A helicopter's tail blades are maple, and a small bolt through wood alone is a poor way to hold them. I want a facing for each side of the root that takes the blade's pull to the bolt's bush.

Take the bolt axis as datum, with x toward the tip. The wooden root is 3.8 mm thick and 15 mm wide, rounded about the bolt at 7.5 mm radius, and flat as far as x = 12; from there it turns into the aerofoil. It goes into a fork 5 mm wide whose floor is at x = −8, and needs a little play there to go in. The brass bush is 5 mm across and ends 2.3 mm either side of the root's mid-plane, with 0.1 mm chamfers.

The blade weighs 6 g with its centre 93 mm from the rotor axis, at up to 7,230 rpm. It flies outdoors. Each of three blades has two facings, so 600 a year.

The pull is 0.006 x 0.093 x 757² = 320 N, or 160 N for each facing. Of the fork's 5 mm the wood leaves 0.6 mm a side. A 0.5 mm plate leaves room for a thin glue line and 0.04 mm of play.

At that thickness I want metal. I take 6061 sheet, light at the blade's root and cut by laser in one pass. The bush reaches only 0.34 mm into the plate, 0.24 mm of it at full diameter, so it bears with 160 / (5 x 0.24) = 133 MPa, well below the 276 MPa at which the alloy yields. Beside the hole the section carries 160 / (9.9 x 0.5) = 32 MPa.

The outline follows the root: a 7.49 mm radius round the bolt, then straight sides to x = 12, where the flat wood ends. That gives about 245 mm² to bond, loaded at only 0.65 MPa. The outer corners are rounded at 1.5 mm, and the hole is 5.1 mm to slip over the bush.

CAD program (CadQuery, mm):

```python
"""Tail root plate. Bonded on each face of a tail blade's root, it brings the blade's pull to the bush"""

import cadquery as cq

TAIL_ROOT_R, TAIL_ROOT_L, TAIL_PLATE_T, TAIL_ROOT_BUSH = 7.5, 12, 0.5, 5

r = TAIL_ROOT_R - 0.01
plate = (
    cq.Workplane("XY")
    .moveTo(0, -r)
    .lineTo(TAIL_ROOT_L, -r)
    .lineTo(TAIL_ROOT_L, r)
    .lineTo(0, r)
    .threePointArc((-r, 0), (0, -r))
    .close()
    .extrude(TAIL_PLATE_T)
    .edges("|Z and >X")
    .fillet(1.5)
    .faces(">Z")
    .workplane(origin=(0, 0, 0))
    .hole(TAIL_ROOT_BUSH + 0.1)
)

result = plate
```
